- Leads hot oil from a heating plate down and out to the rear of a press.
- Datum: floor of the upper flange's socket, on its vertical axis. This socket faces down, 48.5 mm in diameter and 6 mm deep.
- The outlet flange has a 48.5 mm bore, 18 mm long. Its axis runs to the rear 235.5 mm below the datum, and its face lies 290 mm behind it.
- A support ring of 52.3 mm bore surrounds the outlet axis from 192 to 200 mm behind the datum.
- Oil: 12 m³/h, 3 bar, up to 180 °C. Hot, the upper joint moves 2 mm to the rear and 0.8 mm sideways.
- Lagging 30 mm thick goes round it later.
- 60 a year.

Both flanges are bored for pipe of 48.3 mm, so the choice left is wall and route. Standard pipe may run 0.5 mm over that size, and the bores leave only 0.2 mm: an end that measures more than 48.4 mm is dressed to 48.3 mm over its last 15 mm before welding. A 3.2 mm wall leaves a 41.9 mm bore: 12 m³/h runs at 2.4 m/s, and 3 bar gives a hoop stress of only 2 MPa. The wall is there for welding and bending. Plain S235 does for oil at this temperature.

One bend replaces a welded elbow and its two seams. Its radius of 100 mm, about twice the diameter, leaves 135 mm of straight pipe above and 185 mm behind. The rear straight begins well before the support ring, so the pipe can slide in it as it warms. The end stops 5 mm short of the flange face, which leaves room for a weld inside the bore.

The part in CadQuery (millimetres):

```python
"""Oil outlet pipe."""

import cadquery as cq

OIL_HEADER_Y = 1040
PIPE_Z = 430
PORT_Y = 1330
OIL_PIPE, OIL_WALL, OIL_BEND = 48.3, 3.2, 100
NOZZLE_UNDER = 674
OIL_PORTS = ((-570, -OIL_HEADER_Y), (-400, OIL_HEADER_Y))  # inlet and outlet
PIPE_FLANGE_T, PIPE_SOCKET, GASKET_T, GASKET_SEAT = 14, 6, 1.5, 1
PIPE_FLANGE_TOP = NOZZLE_UNDER - GASKET_T + GASKET_SEAT
PIPE_TOP = PIPE_FLANGE_TOP - PIPE_FLANGE_T + PIPE_SOCKET


def oil_pipe_path(port, radius):
    drop = PIPE_Z - PIPE_TOP
    return (
        cq.Workplane("YZ")
        .moveTo(0, 0)
        .lineTo(0, drop + radius)
        .tangentArcPoint((radius, drop), relative=False)
        .lineTo(PORT_Y - 5 - port[1], drop)
    )


def bent_pipe(d, wall, path):
    return cq.Workplane("XY").circle(d / 2).circle(d / 2 - wall).sweep(path)


result = bent_pipe(OIL_PIPE, OIL_WALL, oil_pipe_path(OIL_PORTS[1], OIL_BEND))
```
